To lift a module out of an instrument, the user hooks fingers under its metal plate through a recess in each side of the case. This part lines the recess, so that fingers touch neither hot fins nor wiring.

Depth is measured inward from the case's outer side face, height from the plate's underside, length from the recess's middle; mm.

- The recess is 112 long and opens down to 12 below the plate. The plate's edge is 7 deep.
- The case wall's inner face is 3 deep. The part enters past it from above, with the module.
- A heat sink, up to 75 C, starts 15.1 deep.
- A steel wall, 9 to 10.5 deep, is notched 19.5 down over 117 of length, and 5.5 down over 137.
- 2.9 tapping screws go up through the plate, 11.5 deep, at ±63.
- V-0 plastic parts only near mains wiring.
- 5,000 a year, half for each side.

Fingers need depth, and the heat sink limits it. The cavity is 13 mm deep with a 1.8 mm wall behind it: 14.8 in all, which leaves 0.3 mm to the sink at the top and more below. The cavity's floor is 17 mm under the plate, and the underside at 18.8 clears the notched steel by 0.7.

I mould it in PC-ABS V0. The walls lean 3 degrees and the lower edges are round, so it leaves the tool easily and is kind to fingers.

A 2 mm ear at the top of each end takes a screw. The part is 135 long over the ears, which drop into the shallow part of the notch. The lifting force goes from fingers to plate, so the screws only hold the pocket up.

The open side ends 0.5 mm short of the case wall and slopes inward below, as a lead-in on the way down. The part is symmetrical end to end, so one mould serves both sides.

The part in CadQuery (millimetres):

```python
"""Grip pocket. Behind a finger recess; the fingers lift under the module's plate.

x points out of the case, whose outer side face is at x = 165; the recess's middle is at y = 0, the plate's underside at z = 189.
"""

from math import radians, tan
import cadquery as cq

WALL = 3
SHUT_OFF = 3
HALF = 165
SEAM_Z = 186
GRIP_L = 112
GRIP_DOWN = 9
GRIP_DEPTH, POCKET_Z, POCKET_T, GRIP_EAR = 13, 172, 1.8, (153.5, GRIP_L / 2 + 7)
SINK_Z = 189


def slope(degrees):
    return tan(radians(degrees))


def oblong(size, r, inset=0):
    return cq.Sketch().rect(size[0] - 2 * inset, size[1] - 2 * inset).vertices().fillet(r - inset).reset()


def pocket_level(z, inset=0):
    level = oblong((40, GRIP_L), 3, inset + (SINK_Z - z) * slope(SHUT_OFF))
    return level.moved(cq.Location(cq.Vector(HALF - GRIP_DEPTH + 20, 0, z)))


def pocket_body(inset=0):
    return (
        cq.Workplane("XY")
        .placeSketch(pocket_level(POCKET_Z + inset, inset), pocket_level(SINK_Z, inset))
        .loft(ruled=True)
        .faces("<Z")
        .edges()
        .fillet(POCKET_T / 2 - inset)
    )


edge, floor = HALF - WALL - 0.5, POCKET_Z - POCKET_T

ears = (
    cq.Workplane("XY", origin=(GRIP_EAR[0] + 0.8, 0, SINK_Z - 2))
    .box(7.6, 2 * GRIP_EAR[1] + 9, 2, centered=(True, True, False))
    .edges("|Z")
    .fillet(2)
)
front = (
    cq.Workplane("XZ")
    .polyline([(edge - 2.7, floor), (200, floor), (200, SINK_Z), (edge, SINK_Z), (edge - 0.2, SEAM_Z - GRIP_DOWN)])  # a lead-in below
    .close()
    .extrude(GRIP_L, both=True)
)
holes = (
    cq.Workplane("XY", origin=(0, 0, SINK_Z))
    .pushPoints([(GRIP_EAR[0], s * GRIP_EAR[1]) for s in (-1, 1)])
    .circle(3.4 / 2)
    .extrude(-2)
)

result = pocket_body(-POCKET_T).union(ears).cut(pocket_body()).cut(front).cut(holes)
```
